A floor robot's side brush has three bristle tufts, which a hub must carry and turn close to the floor. Heights are from the floor, radii from the brush axis.

- Drive: a hexagon, 6.4 mm across flats with 0.6 degrees of taper, points down from height 12.6 to 6.6. Its end has a central hole for a 2.9 mm thread-forming screw with a 5.5 mm head.
- The arm above ends at height 13.
- The arm can lift the brush by 10 mm, into an opening in the robot's bottom cover. From radius 19 outward, the cover's underside is at height 17.5.
- Tufts: three, of nylon (PA6), 120 degrees apart. Each root is 2.8 mm wide and 1.8 high, from radius 24 to 32.5, its underside 1.8 above the floor. They are welded in.
- Torque 0.18 N m, peak 0.45, at 180 rpm.
- Grit, hair and knocks against furniture legs.
- One per robot, 200,000 a year.

Knocks and grit call for a tough plastic, and the tufts must weld to it, so the hub is moulded in PA6.

A hexagonal socket 6 mm deep takes the drive, with 0.08 mm of play across the flats. Each flat pushes square to its face, close to a corner, so its lever is half the flat's length, 1.85 mm. The peak torque thus puts about 0.45 / 0.00185 / 6 = 41 N on each corner. The core round the socket keeps about 1.9 mm of wall at those corners. A 1.4 mm floor under the hexagon takes the screw head from below.

A thin bowl surrounds the core and rises to height 12.5, which leaves 0.5 mm under the arm. Being hollow, it avoids a thick lump that would sink in moulding.

Three fingers, 5.2 mm wide at the bowl's rim and 4.8 mm at their lowest edge, slope down from the bowl to radius 31. Each has a bed, 2.8 mm wide and open below, for a tuft's root. The slope brings the bristles down to the floor while the drive stays above it. With the brush lifted, it also keeps the fingers 0.5 mm below the cover.

CAD program (CadQuery, mm):

```python
"""Brush hub."""

from math import cos, pi
import cadquery as cq

DRAFT = 1
TALL_DRAFT = 0.6
HEX_TOP = -8.4
HEX_END = -14.4
HEX_FLATS = 6.4
GATE_MARK = 0.1
SIDE_Z = 21
CLEAR_29 = 3.2

HUB_TOP = SIDE_Z + HEX_TOP - 0.1
BRUSH_FINGER = [(15, HUB_TOP), (18.6, 7.2), (23, 5), (31, 4.4)]  # the upper edge of a finger

seat = SIDE_Z + HEX_END - GATE_MARK


def lathe(profile):
    """A profile of (radius, z) corners, revolved about an upright axis."""
    return cq.Workplane("XZ").polyline(profile).close().revolve(360, (0, 0, 0), (0, 1, 0))


hub = lathe([(0, 4), (5.2, 4), (14.2, 8), (15, HUB_TOP), (13.4, HUB_TOP), (12.9, 9.2), (5.8, 6.2), (5.6, HUB_TOP), (0, HUB_TOP)])
hub = hub.edges("%CIRCLE").filter(lambda e: abs(e.radius() - 14.2) < 0.01).fillet(3)
hub = hub.edges("%CIRCLE").filter(lambda e: abs(e.radius() - 12.9) < 0.01).fillet(1)

ring = lathe([(13.6, HUB_TOP), *BRUSH_FINGER, (31, 1.6), (22.4, 2.2), (17, 5), (13.5, 9.6)])
fingers = (
    cq.Workplane("XY", origin=(0, 0, HUB_TOP))
    .polarArray(22, 0, 360, 3)
    .rect(22, 5.2)
    .extrude(1 - HUB_TOP, taper=DRAFT)
)
hub = hub.union(ring.intersect(fingers))

hex_pocket = (
    cq.Workplane("XY", origin=(0, 0, HUB_TOP))
    .polygon(6, (HEX_FLATS + 0.08) / cos(pi / 6))
    .extrude(seat - HUB_TOP, taper=TALL_DRAFT)
)
bore = cq.Workplane("XY", origin=(0, 0, 2)).circle(6.4 / 2).extrude(SIDE_Z + HEX_END - 1.5 - 2)
screw_hole = cq.Workplane("XY", origin=(0, 0, 2)).circle(CLEAR_29 / 2).extrude(HUB_TOP - 2)
tufts = (
    cq.Workplane("XY", origin=(0, 0, 1))
    .polarArray(28, 0, 360, 3)
    .rect(8, 2.8)
    .extrude(3.6 - 1)
)  # beds of the tufts

result = hub.cut(hex_pocket).cut(bore).cut(screw_hole).cut(tufts)
```
